- The upper cross tie of a forklift mast reaches out behind the rails, and a lifting chain pulls up on it. This part braces the tie against the left rail and carries a lamp box.
- Datum: mast centre plane (distances to the left), rear face of the rail (distances back), top of the tie (heights).
- Rail: from 295 to 345 left.
- Tie: reaches 126 back.
- Chain bolt: 212 left, 93 back, pulling up with 11 kN.
- Chain sheave of the moving mast: fills 190 to 234 left. Its arm, 240 to 265 left, reaches 90 back.
- Moving mast's head band: comes down to height 201.
- Lamp box: one M8 screw from behind, 270 left, height 30.
- 200 a year.

A flat rib would brace the tie but offer nothing to the lamp box. One bent sheet does both: a side flange runs back from the rail, and a rear flange turns inward along the tie.

The chain's moment is 11 kN x 93 mm = 1.0 kN m. The side flange alone, 8 x 195 mm, takes it at about 20 MPa, so S235 suffices. The 8 mm also hold the M8 thread.

The height of 195 mm leaves 6 mm under the head band. The rear flange's outer face is 113 mm back, which keeps its inner face 15 mm clear of the sheave's arm. Its edge stops 245 mm from the centre, 11 mm beside the sheave.

It is laser cut, then bent once with a 32 mm inner radius. The rear flange's free edge slopes away towards the top.

CAD program (OpenSCAD, mm):

```openscad
// Left gusset. The mast's centre plane is x = 0, and left is -x; the rail's rear face is at y = -125, and back is -y; the top of the tie is at z = 1722.

$fn = 96;

RAIL_BACK = -125;
OUTER_X = 345;
BAND_Z = 1923;
UPPER_TIE_Z = 1692;
UPPER_TIE_T = 30;
UPPER_TIE_TOP = UPPER_TIE_Z + UPPER_TIE_T;
GUSSET_Y = -238;
GUSSET_T = 8;
LAMP_SCREW_AT = [270, 1752];

inner_x = 245;
bend_r = 40;
height = BAND_Z - 6 - UPPER_TIE_TOP;
eps = 0.1;

// The area in front of the bent strip's outer face, moved in by a distance.
module bend_area(by = 0, over = 0) {
    hull() {
        translate([OUTER_X - 5 - bend_r, GUSSET_Y + bend_r])
            circle(r = bend_r - by);
        polygon([
            [inner_x - over, GUSSET_Y + by],
            [OUTER_X - 5 - by, RAIL_BACK + over],
            [inner_x - over, RAIL_BACK + over]
        ]);
    }
}

module right_gusset() {
    difference() {
        translate([0, 0, UPPER_TIE_TOP])
            linear_extrude(height)
                difference() {
                    bend_area();
                    bend_area(GUSSET_T, eps);
                }

        // Sloped end and lamp screw hole
        translate([0, GUSSET_Y + GUSSET_T + eps, 0])
            rotate([90, 0, 0])
                linear_extrude(GUSSET_T + 2 * eps) {
                    polygon([
                        [inner_x, UPPER_TIE_TOP + 48],
                        [275, UPPER_TIE_TOP + height],
                        [275, UPPER_TIE_TOP + height + eps],
                        [inner_x - eps, UPPER_TIE_TOP + height + eps],
                        [inner_x - eps, UPPER_TIE_TOP + 48]
                    ]);
                    translate(LAMP_SCREW_AT)
                        circle(d = 8);
                }
    }
}

mirror([1, 0, 0])
    right_gusset();
```
